On a carton conveyor, a belt drives each box against an end stop where a robot picks it. Your part leads the box in from the right and squares it. It is set by hand to the carton's width.

Datum: the corner where the stop's face meets the guiding face, at the height of the conveyor's side tubes; y runs back toward the incoming cartons. The belt is 6.5 mm lower and 396 mm wide; wherever it runs in under a fixed edge, the gap must be less than 5 mm, to keep fingers out. The end stop is a steel channel whose flat top is 56 mm above the datum and reaches 66 mm behind the stop's face. It has two crosswise slots for M6 screws, at y -16 and -54, which fit a guide with its screws 18 mm outside the guiding face. They let that face stand 100 to 160 mm from the belt's middle; the side tubes begin at 202 mm.

No other support is allowed, so that the belt can be changed. Cartons are 300 to 400 mm long and may arrive up to 40 mm off line. They push sideways with up to 55 N, about 390 mm from the stop. 120 a year.

The guide hangs from the end stop alone, so it is one piece of 3 mm galvanised DX51D, laser cut and bent, with no loaded joint to work loose.

The wall starts 3 mm below the top of the side tubes and is 460 mm long. The first 320 mm are straight and square the carton. The last 140 mm flare outward by 18°, which opens the mouth by 45 mm and catches a box that is 40 mm off line.

With its lower edge level with the side tubes, the flare wouldn't be safe: the belt would run in under it at a slant with a gap of 6.5 mm, 1.5 mm over the limit, and could draw in a fingertip. At the widest setting its tip would also lie over the side tube with no clearance. The 3 mm by which the wall reaches lower leave a gap of 3.5 mm. The last 30 mm of the flare start 20 mm above the datum, which clears the tube; the lowered edge ends 2.9 mm short of it at the widest setting. That alone would leave a gap of 26.5 mm over the belt at the narrower settings, so a soft rubber strip of 30 x 39 x 2 mm, riveted to the outer side of the flare, hangs 23 mm below the raised edge. It brings the gap there to 3.5 mm too, bends aside where it meets the tube, and takes no push from the cartons. Its two 4 mm blind rivets have countersunk heads, so that no carton catches on them, and washers on the rubber.

Along the straight part the top is bent out 32 mm, which stiffens the wall. The flange ends 9 mm before the flare, so that the two bends don't meet.

The flange runs on as a tab over the end stop, with two 6.6 mm holes. The side push bends the tab in its own plane, where it is 24.5 mm wide. At the first hole, 55 N x 406 mm = 22 N m makes about 76 MPa, modest for steel sheet.

The part in CadQuery (millimetres):

```python
"""Right guide. Its face is x = 0, flared where the carton comes in; its top runs on over the end stop."""

import math
import cadquery as cq

CLEAR = {3: 3.4, 4: 4.5, 5: 5.5, 6: 6.6, 8: 9, 10: 11, 12: 13.5}
GUIDE_T = 3
GUIDE_H = 56
STOP_TOP = 66
GUIDE_L = 460
GUIDE_TOP = 32
GUIDE_FLARE = (140, 18)
GUIDE_DROP = 3  # below the side tubes' top, so that the belt runs in under the flare with a gap of 3.5
FLARE_TIP = (30, 20)  # the flare's end, and how high it starts to clear the side tube
STRIP_RIVET, STRIP_RIVET_SPOTS = (4.1, 7.5), [(28, -8), (28, -22)]  # hole and head; height, and place from the flare's end
GUIDE_SCREW_X, GUIDE_SCREW_Y = 18, (-16, -54)


(flare, angle), t, top = GUIDE_FLARE, GUIDE_T, GUIDE_H + GUIDE_T
knee = GUIDE_L - flare
slant = math.radians(angle)
tip = flare * math.tan(slant)
mouth = cq.Plane((tip, GUIDE_L, 0), (0, 0, 1), (-math.cos(slant), math.sin(slant), 0))  # the guiding face at the flare's end; x up, y along the flare

# upright wall with the flare; the inner bend radius is one thickness
wall_h = top - 4 * t + GUIDE_DROP
wall_mid = wall_h / 2 - GUIDE_DROP
inner_knee = knee - t * math.tan(slant / 2)
wall = (
    cq.Workplane("XY", origin=(0, 0, -GUIDE_DROP))
    .polyline([
        (0, 0),
        (t, 0),
        (t, inner_knee),
        (tip + t * math.cos(slant), GUIDE_L - t * math.sin(slant)),
        (tip, GUIDE_L),
        (0, knee),
    ])
    .close()
    .extrude(wall_h)
    .edges(cq.NearestToPointSelector((0, knee, wall_mid)))
    .fillet(2 * t)
    .edges(cq.NearestToPointSelector((t, inner_knee, wall_mid)))
    .fillet(t)
)

# wall and top, bent from one sheet
bend_l = knee - 3 * t
bend = (
    cq.Workplane("XZ")
    .polyline([(0, 0), (t, 0), (t, GUIDE_H), (GUIDE_TOP, GUIDE_H), (GUIDE_TOP, top), (0, top)])
    .close()
    .extrude(-bend_l)
    .edges(cq.NearestToPointSelector((0, bend_l / 2, top)))
    .fillet(2 * t)
    .edges(cq.NearestToPointSelector((t, bend_l / 2, GUIDE_H)))
    .fillet(t)
)

over_stop = cq.Workplane("XY", origin=(2.5 * t, -STOP_TOP, GUIDE_H)).box(
    GUIDE_TOP - 2.5 * t, STOP_TOP, t, centered=False
)

guide = (
    wall.union(bend)
    .union(over_stop)
    .copyWorkplane(cq.Workplane("XY", origin=(0, 0, top)))
    .pushPoints([(GUIDE_SCREW_X, y) for y in GUIDE_SCREW_Y])
    .hole(CLEAR[6], t)
)

# room over the side tube, which a soft strip closes
guide = guide.cut(cq.Workplane(mouth).box(2 * FLARE_TIP[1], 2 * FLARE_TIP[0], 4 * t))
guide = (
    guide.copyWorkplane(cq.Workplane(mouth))
    .pushPoints(STRIP_RIVET_SPOTS)
    .cskHole(STRIP_RIVET[0], STRIP_RIVET[1], 120)
)

result = guide
```
